A robot follows a white floor line with a small downward-looking camera board. The board needs a housing at the machine's front.

Datum: the top edge of the front cross bar, at its middle, 203 mm above the ground.
- The bar's front face is 20 mm high and 200 mm wide. It has M4 threads at half height, 55, 69 and 83 mm to each side.
- A shelf plate lies on the bar and stands 2 mm out over its front face, 98 mm to each side.
- The board is 86 x 26 x 1.6 mm, with 3.2 mm holes 38 mm to each side. Its back lies 18 mm below the datum and its centre 17 mm in front of the bar. The lens reaches 19 mm below the board.
- The lead's plug, about 20 x 7 mm, enters from above, 22 mm to the right of the board's centre and 7 mm behind it. The lead needs an anchor.
- Height must be settable by at least 5 mm.
- Clods must not strike the lens; stay 140 mm above the ground.
- Drips from above. 40 a year.

A box open toward the ground keeps most drips and side light off the board and leaves the lens its view. It is 94 x 34 x 42 mm with 2.5 mm walls, and the lens ends 3.4 mm inside its lower edge.

With bosses, slots and a box in one piece, printing in PA12 needs no mould for 40 a year. Two 8 mm bosses hang from the roof and take self-cutting screws from below. A third, in the front wall, takes the screw for the lead's tie. The roof has a 21 x 8 mm opening for the plug. It lies right over the board's socket, and left open it would let drips run down the lead onto the contacts. So a piece of closed-cell foam, 23 x 10 x 6 mm, is pressed into it round the lead once the plug is in. The foam is 2 mm oversize each way and slit to a hole a little smaller than the lead, so it is squeezed against both.

Flat ears at the back reach 90 mm to each side. Their six upright slots have room for 6 mm of travel on the bar's threads. At its highest the hood touches the shelf plate, so from there it can only go down. Slots centred on the threads in that place would let it down by 3 mm, which is 2 mm short of the 5 mm asked. They therefore lie 2.5 mm higher in the ears, with 2.25 mm of ear left above them: the hood goes down by 5.5 mm, and at its lowest the skids are still 140.5 mm above the ground. Two skids at the front edge hang 15 mm lower than the box. They meet a wide clod before the lens does, and end 146 mm above the ground. The front also has two small ribs, and each skid a 3.5 mm cross hole.

The part in OpenSCAD (millimetres):

```openscad
/*
Sensor hood.

Open toward the ground; two skids keep clods off the board, and the ears' slots set its height.

Drawn from the middle of the box at its lower edge, with the front toward -y: the brief's datum is at (0, 17, 42).
*/

$fn = 96;
eps = 0.01;

SIDES = [-1, 1];  // left, right
DOWN = [180, 0, 0];
FRONT = [90, 0, 0];
CLEAR = 4.5;  // M4, ISO 273
TAPPING_PILOT = 2.2;  // for ST2.9
TAPPING_DEPTH = 10;
TUBE = 20;
HOOD = [94, 34, 42];
HOOD_WALL = 2.5;
HOOD_CHAMFER = 3;
HOOD_BOLT_XS = [for (s = SIDES, k = [0:2]) s * (55 + 14 * k)];
HOOD_EAR = 90;  // to its end
HOOD_RIB = [3, 1.5, 18];
HOOD_RIB_X = 10;
HOOD_TIE_Z = 35;  // the screw that anchors the tie of its lead
HOOD_TRAVEL = 6;
HOOD_SLOT_RISE = 2.5;  // of the slots' middle over the bar's threads: from under the shelf plate the hood can only go down
SKID_X = 31;
SKID_W = 8;
SKID_L = 15;
SKID_HOLE = 3.5;
SENSOR_BOLTS = [[-38, 0], [38, 0]];
SENSOR_Z = 24;
SENSOR_PLUG = [22, 7];
SENSOR_WAY = [21, 8];  // passes the plug; slit foam, 23 x 10 x 6, then closes it round the lead
BOSS_D = 8;  // printed bosses
CORNER_R = 1.5;

width = HOOD[0];
depth = HOOD[1];
high = HOOD[2];

// A place whose z points along way: a screw's head lies on that side.
module facing(at, way) {
    translate(at) rotate(way) children();
}

// A hole from the current place down its z.
module bore(diameter, depth) {
    translate([0, 0, -depth]) cylinder(d = diameter, h = depth + eps);
}

module rounded_rectangle(size, r) {
    offset(r = r) square([size[0] - 2 * r, size[1] - 2 * r], center = true);
}

module shell() {
    difference() {
        rotate([90, 0, 90])
            linear_extrude(width, center = true)
                polygon([
                    [-depth / 2, 0],
                    [depth / 2, 0],
                    [depth / 2, high],
                    [-depth / 2 + HOOD_CHAMFER, high],
                    [-depth / 2, high - HOOD_CHAMFER]
                ]);
        translate([-width / 2 + HOOD_WALL, -depth / 2 + HOOD_WALL, -eps])
            cube([width - 2 * HOOD_WALL, depth - 2 * HOOD_WALL, high - HOOD_WALL - 1 + eps]);
    }
}

module ears() {
    translate([0, depth / 2, 0])
        rotate(FRONT)
            linear_extrude(HOOD_WALL)
                difference() {
                    for (s = SIDES)
                        translate([s * (HOOD_EAR + width / 2 - 2) / 2, high - TUBE / 2])
                            rounded_rectangle([HOOD_EAR - width / 2 + 2, TUBE], CORNER_R);
                    for (x = HOOD_BOLT_XS)
                        translate([x, high - TUBE / 2 + HOOD_SLOT_RISE])
                            hull()
                                for (s = SIDES)
                                    translate([0, s * HOOD_TRAVEL / 2]) circle(d = CLEAR);
                }
}

module skids() {
    for (s = SIDES)
        translate([s * SKID_X - SKID_W / 2, -depth / 2 - HOOD_WALL, -SKID_L])
            cube([SKID_W, 2 * HOOD_WALL, SKID_L + SKID_W]);
}

module ribs() {
    // rooted in the front wall
    for (s = SIDES)
        translate([s * HOOD_RIB_X - HOOD_RIB[0] / 2, -depth / 2 - HOOD_RIB[1], 0])
            cube([HOOD_RIB[0], HOOD_RIB[1] + HOOD_WALL / 2, HOOD_RIB[2]]);
}

module bosses() {
    // the tie's boss starts within the front wall
    facing([0, -depth / 2, HOOD_TIE_Z], FRONT)
        translate([0, 0, -TAPPING_DEPTH - HOOD_WALL])
            cylinder(d = BOSS_D, h = TAPPING_DEPTH + HOOD_WALL / 2);
    for (at = SENSOR_BOLTS)
        translate([at[0], at[1], SENSOR_Z])
            cylinder(d = BOSS_D, h = high - SENSOR_Z - 1);
}

module sensor_hood() {
    difference() {
        union() {
            shell();
            ears();
            skids();
            ribs();
            bosses();
        }
        for (s = SIDES)
            facing([s * SKID_X, -depth / 2 - HOOD_WALL, SKID_W / 2 - SKID_L], FRONT)
                bore(SKID_HOLE, 2 * HOOD_WALL + eps);
        facing([0, -depth / 2, HOOD_TIE_Z], FRONT)
            bore(TAPPING_PILOT, TAPPING_DEPTH);
        for (at = SENSOR_BOLTS)
            facing([at[0], at[1], SENSOR_Z], DOWN)
                bore(TAPPING_PILOT, TAPPING_DEPTH);
        translate([SENSOR_PLUG[0], SENSOR_PLUG[1], high - 2 * HOOD_WALL])
            linear_extrude(2 * HOOD_WALL + eps)
                rounded_rectangle(SENSOR_WAY, CORNER_R);
    }
}

sensor_hood();
```
